- Carries a magnetic reed switch forward through the washable side of a rice machine, to where a magnet in the front cover meets it.
- Switch: 5.9 mm across, 20 long, potted in place, its front level with the post's. Its 2.4 mm lead must reach the dry side without touching the wet side.
- Support: a 10 mm aluminium plate with a 9 H7 hole, and a 1.2 mm steel sheet in front of it with a 9.3 mm hole.
- The post's front end stands 64 mm ahead of the sheet.
- Removable plates and a guide slide over it, with holes of 10.5 and 11 mm.
- Hands knock it during cleaning: 50 N sideways at the front end.
- It must not disturb the magnet. 300 a year.

Switch and lead both need to be inside, so the post is a tube. I start from 304 stainless tube, 10 mm outside and 6 inside, and turn only the ends. The 6 mm bore leaves the switch 0.1 mm of play for the potting. Drawn tube can come tighter than that, so the front 22 mm of the bore is reamed to 6 mm. Behind the switch, the bore leads its cable back through sheet and plate. This steel is barely magnetic, so it does not draw the field away from the switch.

The rear 11.2 mm is turned to 9.04 mm, a press fit in the plate's 9 mm hole. That needs no screw or thread on the wet side. The 10 mm body stops against the steel sheet, which sets the front end at 64 mm.

A 50 N knock there gives 50 × 64 = 3,200 N mm at the shoulder. The reduced section has 58 mm³, so the stress is 55 MPa, well within the steel.

The front edge has a 0.8 mm chamfer, so plates and guide find their way on.

CAD program (OpenSCAD, mm):

```openscad
// Switch post. A tube that carries the cover switch forward, and its lead back through the bulkhead (the steel sheet) and the plate.
//
// z = 0 is its front end, and z runs to the back; the front face of the sheet lies at z = 64.

$fn = 96;

SHEET = 1.2;
BULKHEAD_Y = 77;
FRONT_Y = BULKHEAD_Y + SHEET;
FRONT_T = 10;
BAY_Y = FRONT_Y + FRONT_T;
POST_D = 10;
ROLLER_L = 53;
ROLLER_PLATE_T = 5;
ROLLER_PLAY = 0.5;
ROLLER_BACK = BULKHEAD_Y - ROLLER_PLATE_T - ROLLER_PLAY;
ROLLER_Y = ROLLER_BACK - ROLLER_L;
CHANNEL_Y = ROLLER_Y - ROLLER_PLAY;
REED_Y = CHANNEL_Y - ROLLER_PLATE_T;
REED_D = 6;
REED_SPIGOT = 9;

REED_POST_L = BULKHEAD_Y - REED_Y;

end = BAY_Y - REED_Y;
spigot = REED_SPIGOT + 0.04;
post_chamfer = 0.8;
spigot_chamfer = 0.5;

module post() {
    rotate_extrude()
        polygon([
            [REED_D / 2, 0],
            [POST_D / 2 - post_chamfer, 0],
            [POST_D / 2, post_chamfer],
            [POST_D / 2, REED_POST_L],
            [spigot / 2, REED_POST_L],
            [spigot / 2, end - spigot_chamfer],
            [spigot / 2 - spigot_chamfer, end],
            [REED_D / 2, end]
        ]);
}

post();
```
